Each end of a barber pole's wall rail needs closing, so that the cut steel is covered and a 3.5 mm lamp cable can enter at the bottom without touching a sharp edge. The rail is a channel of 1.2 mm sheet, 34 mm wide and 13 mm deep, with 2.4 mm outside and 1.2 mm inside radii at its two front corners and its open side against a flat wall. The part sees blown rain and no load beyond a tug on the cable, and 20,000 a year are wanted, the same at top and bottom.

The cap has two jobs: cover the end and guide the cable. A 1.5 mm flange repeats the rail's outline, 34 × 13 mm with the same 2.4 mm front corners, so it looks like the end of the rail and doesn't hold the rail off the wall.

Behind it a skirt 3 mm deep locates the cap in the channel. The skirt is 0.25 mm smaller than the channel at the face and at each leg, which leaves room for the silicone that holds it. It is a ring with a 1.2 mm wall, not a block, so the moulding has no thick lump.

A 7 mm hole inside the ring passes the 3.5 mm cable with room to bend, and the cable touches plastic, not steel. Black ABS is injection moulded, parted under the flange with draft both ways. The top cap's hole stays open, which I accept under a roof.

CAD program (OpenSCAD, mm):

```openscad
/*
Rail cap. Closes an end of the rail; its hole keeps the lamp feed off the steel's edge.
*/

$fn = 96;

SHEET = 1.2;
DRAFT = 0.6;
RAIL_W = 34;
RAIL_DEPTH = 13;
RAIL_BORE = RAIL_W - 2 * SHEET;
RAIL_CAP_T = 1.5;
RAIL_CAP_SKIRT = 3;
RAIL_CAP_HOLE = 7;
GLUE_GAP = 0.25;
eps = 0.01;

depth = RAIL_DEPTH - SHEET - GLUE_GAP;
centre = [depth / 2 - RAIL_DEPTH, 0, 0];

// Rounded at x = 0, square at the other side
module flange() {
    r = 2 * SHEET;
    inset = RAIL_CAP_T * tan(DRAFT);
    hull()
        for (y = [-1, 1] * (RAIL_W / 2 - r)) {
            translate([-r, y, 0])
                cylinder(h = RAIL_CAP_T, r1 = r, r2 = r - inset);
            translate([r - RAIL_DEPTH, y, 0])
                linear_extrude(height = RAIL_CAP_T, scale = 1 - inset / r)
                    square(2 * r, center = true);
        }
}

module cap() {
    difference() {
        flange();
        translate(centre - [0, 0, eps])
            cylinder(h = RAIL_CAP_T + 2 * eps, d = RAIL_CAP_HOLE);
    }
}

// Rounded block, size and r at z = 0, narrowing upwards; over lengthens both ends
module drafted_block(size, r, h, draft, over = 0) {
    hull()
        for (x = [-1, 1] * (size[0] / 2 - r), y = [-1, 1] * (size[1] / 2 - r))
            translate([x, y, -over])
                cylinder(
                    h = h + 2 * over,
                    r1 = r + over * tan(draft),
                    r2 = r - (h + over) * tan(draft)
                );
}

// The skirt's wall thins from both sides towards its free end
module skirt() {
    outer = [depth, RAIL_BORE - 2 * GLUE_GAP];
    inner = outer - 2 * [SHEET, SHEET];
    translate(centre)
        mirror([0, 0, 1])
            difference() {
                drafted_block(outer, SHEET, RAIL_CAP_SKIRT, DRAFT);
                drafted_block(inner, SHEET / 2, RAIL_CAP_SKIRT, -DRAFT, over = eps);
            }
}

union() {
    cap();
    skirt();
}
```
